A 90 W motor in a textile cutter loses about 30 W as heat, and this piece must draw air through it and throw it out of slots at both ends of the housing. It sits on a knurled 12.03 mm shaft seat, 16.5 mm long, below a 14 mm shaft collar. From the collar's lower face, a fixed baffle with a 50 mm eye lies 1.5 mm above, bosses come up to 12 mm below, and the nearest wall parts stand at 35.8 mm radius. The shaft turns at 5,950 rpm and at about 6,800 unloaded, in linty air; 500 yearly.

Air comes in axially through the eye and must leave sideways, which is a radial fan's job. I make it 64 mm across, 3.8 mm clear of the nearest wall parts, and 10 mm high, which leaves 2 mm over the bosses below.

Nine straight blades stand on a 2 mm disc. They begin at 13 mm radius, inside the eye, and run out to the rim, where the baffle covers them at 1.5 mm. Being straight and radial, they draw straight out of a plain two-part mould.

The material is PA6-GF30 V0, light, stiff and, among lint, self-extinguishing; the rim reaches only 23 m/s. The blades are 1.7 mm thick at the root and drafted. The hub is 17 mm across, and its 11.95 mm bore is drilled and reamed after moulding, so that it runs true. The collar fixes its height. A plain 12 mm bore couldn't be trusted to grip the knurl: the seat is only 0.03 mm larger than that, a drill can cut wider, and 50 K of warmth opens the nylon by about 0.02 mm more than the steel. Reamed to 11.95 mm, the bore has 0.08 mm of grip cold and about 0.06 mm warm. The airflow has still to be measured.

The part in FreeCAD (millimetres):

```python
"""Fan; z runs up the shaft, and the collar's lower face is at z = 28."""

import math

import FreeCAD as App
import Part
from FreeCAD import Vector

DRAFT = 1
FAN_D = 64
FAN_Z = (18, 28)
FAN_BORE = 11.95  # reamed, to grip the 12.03 knurled seat
HUB_D = 17
FAN_BLADES = 9


def ribs(start, end, width, z0, z1, draft=0.5):
    """Drafted ribs, their roots at z0."""
    inset = (z1 - z0) * math.tan(math.radians(draft))
    half = width / 2
    # makeWedge narrows along y, so the rib is then stood up along z
    rib = Part.makeWedge(
        start, z0, -half, -half + inset, start + inset,
        end, z1, half, half - inset, end - inset,
    ).rotated(Vector(0, 0, 0), Vector(1, 0, 0), 90)
    return [
        rib.rotated(Vector(0, 0, 0), Vector(0, 0, 1), i * 360 / FAN_BLADES)
        for i in range(FAN_BLADES)
    ]


low, top = FAN_Z
hub_h = top - low - 2
hub_top_r = HUB_D / 2 - hub_h * math.tan(math.radians(DRAFT))

disc = Part.makeCylinder(FAN_D / 2, 2, Vector(0, 0, low))
hub = Part.makeCone(HUB_D / 2, hub_top_r, hub_h, Vector(0, 0, low + 2))
bore = Part.makeCylinder(FAN_BORE / 2, top - low + 2, Vector(0, 0, low - 1))

fan = disc.multiFuse([hub] + ribs(13, FAN_D / 2 - 0.3, 1.7, low + 2, top))
fan = fan.cut(bore).removeSplitter()

result = fan
Part.show(result)
```
